- Purpose: carry the light of three LEDs on a circuit board to the outside of a steel bracket, each to its own hole.
- Datum: x from the board's front edge, z from its component face. Everything lies on one line across the board.
- LEDs: at x = 12.3, 18.2 and 24.1, less than 1 mm high.
- Bracket: sheet from x = -1.9 to -1.04, with 2.6 mm holes at z = 3.2, 6.7 and 10.2. The LED nearest the bracket has the lowest hole. The bracket is slid on from the front, after this part is in place.
- Board: 1.57 mm thick, with a 1.5 mm hole at x = 6 and a 3.6 mm hole at x = 29. A steel lug covers the back of the board up to x = 8.8.
- Height limit 14.47 mm; no tools, glue or heat at fitting.
- 50,000 a year.

Three loose guides would mean three fittings, so they are one moulding in clear polycarbonate, with polished faces. Each guide is 2.4 mm square and turns once, with mean radii of 2, 4.5 and 7 mm, so the guides nest without crossing. They start 1 mm over the board and end in round 2 mm tips, straight along x, so the bracket slides over them.

The lug closes the front hole from behind, so only a plain 1.3 mm peg goes there, 1.37 mm deep. The rear hole takes two barbed prongs. They hang from a bridge 3.6 mm up, which makes them 5.3 mm long down to the barbs. To pass the hole each bends by about 0.35 mm: 1.5 x 1.1 x 0.35 / 5.3² = 2% strain, which polycarbonate bears for a single snap.

A short upright tie near the tips feeds all three guides in the mould. Some light can cross there, and through the low tie at the guides' feet, which has to be tested.

CAD program (CadQuery, mm):

```python
"""Light pipe."""

import cadquery as cq

BOARD_T = 1.57
BRACKET_T = 0.86
BRACKET_X = -1.9
PIPE_W = 2.4
PIPE_GAP = 1
GUIDES = [(12.3, 3.2, 2), (18.2, 6.7, 4.5), (24.1, 10.2, 7)]
PEG_X = 6
PEG_HOLE = 1.5
SNAP_X = 29
SNAP_H = 4.8
PRONG_X, PRONG_T, BARB, BRIDGE_T, TIE_X, TIE_L = 1.65, 1.1, 0.4, 1.2, 2, 2
PRONG_R = 0.5


def bent(x, z, radius, thickness):
    """A strip that rises at x and bends towards the bracket at height z; the radius is that of its middle line."""
    half = thickness / 2
    return (
        cq.Workplane("XZ")
        .moveTo(x + half, PIPE_GAP)
        .lineTo(x + half, z - radius)
        .tangentArcPoint((x - radius, z + half), relative=False)
        .lineTo(front, z + half)
        .lineTo(front, z - half)
        .lineTo(x - radius, z - half)
        .tangentArcPoint((x - half, z - radius), relative=False)
        .lineTo(x - half, PIPE_GAP)
        .close()
        .extrude(thickness / 2, both=True)
    )


def slab(x0, x1, y0, y1, z0, z1):
    """A block between two corners."""
    return cq.Workplane("XY", origin=(x0, y0, z0)).box(x1 - x0, y1 - y0, z1 - z0, centered=False)


front, foot = BRACKET_X + BRACKET_T + 0.35, GUIDES[0][1] - PIPE_W / 2
inside, root, catch, tip, leg = PRONG_X - PRONG_T, SNAP_H - BRIDGE_T, -BOARD_T - 0.15, -BOARD_T - 1.3, SNAP_X - PRONG_X - 0.5

# tips, which stand in the bracket's holes
pipe = (
    cq.Workplane("YZ")
    .workplane(offset=front)
    .pushPoints([(0, z) for _, z, _ in GUIDES])
    .circle(PIPE_W / 2 - 0.2)
    .extrude(BRACKET_X - front)
)
for x, z, radius in GUIDES:
    pipe = pipe.union(bent(x, z, radius, PIPE_W))

pipe = pipe.union(slab(GUIDES[0][0], leg, -0.6, 0.6, PIPE_GAP, PIPE_GAP + BRIDGE_T))  # ties
pipe = pipe.union(
    slab(TIE_X - TIE_L / 2, TIE_X + TIE_L / 2, -PIPE_W / 2, PIPE_W / 2, GUIDES[0][1], GUIDES[2][1])
)  # this one also feeds the guides in the mould

peg = (
    cq.Workplane("XY", origin=(PEG_X, 0, 0.2 - BOARD_T))
    .circle(PEG_HOLE / 2 - 0.1)
    .extrude(BOARD_T)
    .faces("<Z")
    .chamfer(0.3)
)
pipe = pipe.union(slab(PEG_X - 2, PEG_X + 2, -PIPE_W / 2, PIPE_W / 2, 0, foot)).union(peg)

rear_foot = slab(leg - BRIDGE_T, SNAP_X + PRONG_X, -PIPE_W / 2, PIPE_W / 2, 0, SNAP_H).cut(
    slab(leg, SNAP_X + PRONG_X, -PIPE_W / 2, PIPE_W / 2, 0, root)
)
pipe = pipe.union(rear_foot)

# two barbed prongs, which snap through the board
prongs = (
    cq.Workplane("XZ", origin=(SNAP_X, 0, 0))
    .moveTo(0, root)
    .lineTo(inside - PRONG_R, root)
    .tangentArcPoint((inside, root - PRONG_R), relative=False)
    .lineTo(inside, tip)
    .lineTo(PRONG_X, tip)
    .lineTo(PRONG_X + BARB, catch - 0.1)
    .lineTo(PRONG_X + BARB, catch)
    .lineTo(PRONG_X, catch)
    .lineTo(PRONG_X, SNAP_H)
    .lineTo(0, SNAP_H)
    .close()
    .extrude(0.6, both=True)
    .mirror("YZ", (SNAP_X, 0, 0), union=True)
)

result = pipe.union(prongs)
```
